- Keeps a mains-powered generator board from ever touching the earthed steel plate below it, should a lead end or a loose screw bridge the gap.
- Datum: centre of the board, on the plate's top face.
- The board is 190 x 104 mm; its underside lies 12 mm above the plate. Screw heads hang 2.4 mm below it.
- Six standoffs stand on the plate at x = -90, 4 and 90, y = ±47. Their feet are 6.5 mm across.
- Air slots in the plate begin at x = -101 and must stay open.
- Up to about 250 V peak, near warm parts; it must not feed a flame.
- Wanted: 3,000 a year.

The sheet carries no load. It only has to insulate, resist flame and lie flat, so it is flame-retardant polycarbonate, die cut. A steel-rule die costs little and cuts the outline and all six holes in one stroke.

At 0.5 mm it withstands far more than 250 V and is still stiff enough to handle. It takes little of the 12 mm under the board: 9.1 mm of air remain below the screw heads.

It measures 196 x 110 mm, so it reaches 3 mm past the board on every side and covers the plate where a bent lead might hang over the edge. Its end at x = -98 leaves the air slots open.

The holes are 8 mm, 0.75 mm clear all round the standoffs' feet. The sheet therefore drops over all six at once and does not ride up on a weld. Glue holds it to the plate.

CAD program (build123d, mm):

```python
"""Insulating sheet. The board's centre, the brief's datum, is at x = -20 here; z = 0 is the plate's top face."""

from build123d import *

PCB_R = 2
GEN_AT = (-20, 0)
GEN_HOLES = [(x, y) for x in (-110, -16, 70) for y in (-47, 47)]
SHEET_SIZE, SHEET_T, SHEET_HOLE = (196, 110), 0.5, 8
size = SHEET_SIZE
radius = PCB_R
thickness = SHEET_T
holes = GEN_HOLES
hole_d = SHEET_HOLE
middle = GEN_AT

with BuildPart() as p:
    with BuildSketch():
        with Locations(middle):
            RectangleRounded(*size, radius)
        if holes:
            with Locations(holes):
                Circle(hole_d / 2, mode=Mode.SUBTRACT)
    extrude(amount=thickness)

result = p.part
```
